A basin of disinfectant hangs by its flange in the top opening of a plastic housing, above circuit boards. Drips on the housing's top must not run in between the two.

- Opening: 231 x 331 mm, corners R30.5.
- Flange: 290 x 354 mm, corners R20, centred on the opening.
- Gap between flange and housing: 2 mm, set by four bosses under the flange.
- Bosses: 12 mm across, centred 130 mm from the middle in both directions. The seal has to pass inside them, and they must bear on the housing. An M6 screw through each clamps the flange down.
- Liquid: drips and a thin film, no head.
- The basin is lifted out for repair, and the seal should stay in place meanwhile.
- Needed: 2,000 a year.

Bosses fix the gap at 2 mm, so I choose 3 mm closed-cell EPDM foam. It is squeezed by a third, which seals a thin film without bending the plastic flange.

The seal is one closed frame without joints. Its inner edge, 232 x 332 mm, stays 0.5 mm back from the opening, so it doesn't hang into it. The bosses' inner sides lie 130 - 6 = 124 mm from the middle. A band 7 mm wide ends at 246 / 2 = 123 and passes them with 1 mm to spare. The corners, R31 inside and R38 outside, keep the band's width constant.

The foam is self-adhesive. It stays on the housing when the basin comes out, and can't shift while the basin is lowered. A steel-rule die cuts both edges in one stroke.

CAD program (FreeCAD, mm):

```python
"""Basin gasket."""

import FreeCAD as App
import Part
from FreeCAD import Vector

BASIN = (230, 330)
BASIN_R = 30
GASKET_W = 7
GASKET_T = 3


def pad(w, h, r, z0, z1):
    """A block with upright corners of radius r that rises from z0 to z1."""
    box = Part.makeBox(w, h, z1 - z0, Vector(-w / 2, -h / 2, z0))
    corners = [e for e in box.Edges if e.BoundBox.ZLength > (z1 - z0) / 2]
    return box.makeFillet(r, corners)


GASKET_EDGES = [(BASIN[0] + 2 * out, BASIN[1] + 2 * out, BASIN_R + out) for out in (1, 1 + GASKET_W)]

gasket = pad(*GASKET_EDGES[1], 0, GASKET_T).cut(pad(*GASKET_EDGES[0], 0, GASKET_T))

result = gasket
Part.show(result)
```
